The robot's battery stands low on a flat steel base plate and has to slide out to the rear for exchange. Design what it stands in.

The battery is 170 wide, 330 long and 100 high, weighs 9.5 kg and has edges rounded by 6 mm. Datum is the middle of its footprint. Two end stops, made separately, each stand on your part with a foot 28 mm long beyond the battery's end. Their M5 screws go on into the base plate at 25 mm either side of the centre line, 184 mm ahead and behind. Tips of two castor screws, M6, stand about 1.5 mm out of the base plate at 64 mm either side, 171 mm behind.

Wheel bays begin 98 mm either side; keep within 200 mm of the datum lengthwise. The robot may be laid on its side for service, with the battery in it. Thirty a year.

Sliding out rearward means guidance at the sides and nothing across the ends, so this is a channel: one laser-cut blank with two bends. Inside it is 171 mm wide, half a millimetre of play each side. The bends' 2 mm inner radius stays clear of the battery's 6 mm edges.

The sides are 30 mm high. With the robot on its side, one of them carries 93 N. Even with all of that at its upper edge, 93 × 30 over a section modulus of 257 mm³ is 11 MPa, so 2 mm steel is ample.

The floor is 386 mm long, so both stops' feet rest fully on it. Their screws pass through four 5.5 mm holes and hold the tray down too. Two 9 mm holes clear the castor screws' tips; without them the tray would rock. S235, zinc-plated after bending.

The part in build123d (millimetres):

```python
"""Battery tray."""

from build123d import *

CLEAR = {2.5: 2.9, 3: 3.4, 4: 4.5, 5: 5.5, 6: 6.6, 8: 9}
THIN = 2
BEND_R = {2: 2, 3: 4, 4: 5}
BASE_Z = 86
CASTOR_XY = [(188, -172), (88, 230)]
CASTOR_PLATE = (60, 2.5)
CASTOR_HOLES = 48
BATTERY = (170, 330, 100)
BATTERY_Y = 35
TRAY_SIDE = 30
STOP_FOOT = 28
STOP_HOLE = (25, 19)
SIDES = (1, -1)
UP = Rot(0, 0, 0)
DOWN = Rot(180, 0, 0)


def rounded_polygon(corners):
    """A sketch through corners (x, y), or (x, y, radius) where they are rounded."""
    if sum(a[0] * b[1] - b[0] * a[1] for a, b in zip(corners, [*corners[1:], corners[0]])) < 0:
        corners = corners[::-1]
    with BuildSketch(mode=Mode.PRIVATE) as sketch:
        Polygon(*(corner[:2] for corner in corners), align=None)
        for x, y, radius in (corner for corner in corners if len(corner) > 2):
            fillet(sketch.vertices().sort_by_distance((x, y, 0))[0], radius)
    return sketch.sketch


def sheet_section(path, thickness):
    """Section of a bent sheet that lies left of a path."""
    points, radius = [Vector(point) for point in path], BEND_R[thickness]
    lefts = [Vector(0, 0, 1).cross(b - a).normalized() for a, b in zip(points, points[1:])]
    near, far = [], []
    for point, a, b in zip(points, [lefts[0], *lefts], [*lefts, lefts[-1]]):
        turn, other = a.cross(b).Z, point + (a + b) * thickness / (1 + a.dot(b))
        near.append((point.X, point.Y, radius + thickness * (turn > 0))[:3 if turn else 2])
        far.append((other.X, other.Y, radius + thickness * (turn < 0))[:3 if turn else 2])
    return rounded_polygon(near + far[::-1])


def drill(places, diameter, depth=12):
    """Holes through a wall, each along its place's axis."""
    with Locations(*places):
        Cylinder(diameter / 2, 2 * depth, mode=Mode.SUBTRACT)


def pairs(points):
    """Each point, and its like on the left."""
    return [(side * x, *rest) for x, *rest in points for side in SIDES]


def corners(width, height):
    return pairs([(width / 2, height / 2), (width / 2, -height / 2)])


def at(points, z, turn=UP):
    """Places at a height; what is put there comes from the place's +z."""
    return [Pos(x, y, z) * turn for x, y in points]


def each(outer, inner):
    return [a * b for a in outer for b in inner]


CASTORS = at(pairs(CASTOR_XY), BASE_Z, Rot(0, 0, -90))
CASTOR_SCREWS = each(CASTORS, at(corners(CASTOR_HOLES, CASTOR_HOLES), -CASTOR_PLATE[1], DOWN))

half = BATTERY[0] / 2 + 0.5 + THIN
with BuildPart() as tray:
    extrude(Plane.XZ * sheet_section([(-half, TRAY_SIDE), (-half, 0), (half, 0), (half, TRAY_SIDE)], THIN), amount=BATTERY[1] / 2 + STOP_FOOT, both=True)
    drill(at(corners(2 * STOP_HOLE[0], BATTERY[1] + 2 * STOP_HOLE[1]), 0), CLEAR[5])
    drill([Pos(0, -BATTERY_Y, -BASE_Z) * place for place in CASTOR_SCREWS if abs(place.position.X) < half], 9)  # over the castors' screws

result = tray.part
```
